A robot's shoulder has an open side in which a cable harness loops round a turning joint; this part closes it against coolant, to IP67 (1 m of water). With x ahead of the base axis and z above the bed, in mm, the rim is the tangent outline round (59, 186, R5), (75, 330, R62), (47, 343, R45), (-62, 238, R5), (-62, 196, R5) and (-50, 186, R5), drawn 2.1 inside with its corners kept at R5. It has M4 threads, 9.5 deep, at (84, 383.5), (129, 334), (92, 254), (56.5, 189), (-49, 190), (-59, 231), (-8.5, 325) and (32, 378), and a seal that is held at 1 mm. The harness stands 5.5 mm proud of the rim and moves, and screw heads should not stand out. 4,000 a year are needed.

The loop needs 5.5 mm above the rim and must not rub. A shell 13 high with a 2.2 wall is 10.8 deep inside; with the 1 mm seal that leaves 6.3 mm over the harness.

Such a thin, deep-edged shell at 4,000 a year suits pressure die casting in A380. The sides lean 2.5° to leave the die, and the outer top edge is rounded by 4. The screw holes are cored, 4.5 at the seat and wider toward the rim, so nothing needs drilling.

Each screw sits in a notch that is open to the edge, which the die forms without a slide. Its seat is 7 high: an M4 × 16 then engages 8 mm, two diameters, and its head ends 2 below the outer face. Water at 1 m presses with 10 kPa on about 0.029 m², or 290 N, and pushes the cover onto its seal. The weak point is the shell's edge, which seals on only 2.2 mm between screws.

The model, in build123d:

```python
"""Shoulder cover, drawn lying on its edge: x is the brief's x, y is the brief's z, and z runs outward from the face on the seal, at z = 0."""

from math import acos, atan2, cos, hypot, pi, radians, sin, tan
from build123d import *

Y = Vector(0, 1, 0)
Z = Vector(0, 0, 1)
J2_AHEAD = 75
J2_HEIGHT = 330
DRAFT = 1.2
COVER_DRAFT = 2.5
COVER_WALL = 2.2
GASKET = 1
SHOULDER_SIDE = [(59, 186, 5), (J2_AHEAD, J2_HEIGHT, 62), (-62, 238, 5), (-62, 196, 5), (-50, 186, 5)]
SHOULDER_CHEEK = [*SHOULDER_SIDE[:2], (47, 343, 45), *SHOULDER_SIDE[2:]]
SHOULDER_RIM = -100
SHOULDER_RIGHT = -114
SHOULDER_COVER_SCREWS = [(84, 383.5), (129, 334), (92, 254), (56.5, 189), (-49, 190), (-59, 231), (-8.5, 325), (32, 378)]
CLEARANCE = {3: 3.4, 4: 4.5, 5: 5.5, 6: 6.6, 10: 11}


def side(y):
    """The plane across the arm at y; its u is x and its v is z."""
    return Plane.XZ.offset(-y)


def level(z):
    return Plane.XY.offset(z)


def corners(circles, inset=0.0, least=1.0):
    """Start, middle and end of each arc of an outline that is drawn inset further in."""
    normals = []
    for (u0, v0, r0), (u1, v1, r1) in zip(circles, circles[1:] + circles[:1]):
        normals.append(atan2(v1 - v0, u1 - u0) - acos((r0 - r1) / hypot(u1 - u0, v1 - v0)))
    arcs = []
    for (u, v, r), a, b in zip(circles, normals[-1:] + normals, normals):
        sweep_angle = (b - a) % (2 * pi) if r > 0 else -((a - b) % (2 * pi))
        radius = max(r - inset, min(least, r)) if r > 0 else min(r - inset, max(-least, r))
        middle = a + sweep_angle / 2
        shift = (r - inset - radius) / cos(sweep_angle / 2) if radius != r - inset else 0
        u, v = u + shift * cos(middle), v + shift * sin(middle)
        arcs.append([(u + radius * cos(t), v + radius * sin(t)) for t in (a, middle, a + sweep_angle)])
    return arcs


def outline(circles, plane=Plane.XY, inset=0.0, least=1.0):
    if len(circles) == 1:
        u, v, r = circles[0]
        return plane * Wire.make_circle(r - inset, Plane((u, v, 0)))
    arcs, edges = corners(circles, inset, least), []
    for arc, following in zip(arcs, arcs[1:] + arcs[:1]):
        edges += [Edge.make_three_point_arc(*arc), Edge.make_line(arc[2], following[0])]
    return plane * Wire(edges)


def prism(circles, start, end, inset=0.0, draft=0.0, parting=0.0, on=side, least=1.0):
    """An outline drawn out from start to end; with draft it narrows to both sides of the parting."""
    stations = [start, parting, end] if draft and min(start, end) < parting < max(start, end) else [start, end]
    wires = [outline(circles, on(s), inset + abs(s - parting) * tan(radians(draft)), least) for s in stations]
    if draft:
        return Solid.make_loft(wires, ruled=True)
    return Solid.extrude(Face(wires[0]), on(end).origin - on(start).origin)


def cut(*tools):
    add(list(tools), mode=Mode.SUBTRACT)


def keep(tool):
    add(tool, mode=Mode.INTERSECT)


def outward(circles, spot):
    """The way from a screw to the nearest edge of an outline."""
    near = outline(circles).closest_points(Vertex(*spot, 0))[0]
    return (near - Vector(*spot, 0)).normalized()


def notch(spot, way, r, low, high, draft):
    return prism([(*spot, r), (spot[0] + 20 * way.X, spot[1] + 20 * way.Y, r + 1)], low, high, 0, draft, low, level)


def cored_holes(spots, size, height):
    return [prism([(u, v, CLEARANCE[size] / 2)], 0, height, 0, -2, height, level) for u, v in spots]


SHOULDER_COVER_SEAT = 7
circles = SHOULDER_CHEEK
rim = SHOULDER_RIM
height = SHOULDER_RIM - SHOULDER_RIGHT - GASKET
crown = 0
screws = SHOULDER_COVER_SCREWS
seat = SHOULDER_COVER_SEAT
hand = 1
ball_from = None
posts = ()

circles, screws = [(u, hand * v, r) for u, v, r in circles][::hand], [(u, hand * v) for u, v in screws]

def dome(inset, edge):
    with BuildPart() as solid:
        add(prism(circles, 0, height - inset + bool(crown), abs(rim) * tan(radians(DRAFT)) + inset, COVER_DRAFT, on=level, least=edge + 1))
        if ball_from:
            centre = Plane((0, ball_from, height - crown), -Z, Y)
            keep(Solid.make_cylinder(crown - inset, ball_from, centre.offset(-ball_from)) + Solid.make_sphere(crown - inset, centre, angle1=0))
        elif crown:
            keep(Solid.make_cylinder(crown - inset, 400, Plane((0, -200 + 200 * hand, height - crown), -Z, Y)))
    top = [e for face in solid.faces() if min(v.Z for v in face.vertices()) > 1 for e in face.edges()]
    return solid.part.solid().fillet(edge, [e for e in top if top.count(e) == 1])

ways = [outward(circles, spot) for spot in screws]
with BuildPart() as room:
    add(dome(COVER_WALL, 1.8))
    cut(*[notch(spot, way, 6, 0, height, -COVER_DRAFT - 1) for spot, way in zip(screws, ways)],
        *[notch(spot, outward(circles, spot), 5, 0, height, -COVER_DRAFT) for spot in posts])
with BuildPart() as cover:
    add(dome(0, 4))
    cut(room.part)
    cut(*[notch(spot, way, 4.6, seat, height + 1, -4) for spot, way in zip(screws, ways)], *cored_holes(screws, 4, seat))

result = cover.part
```
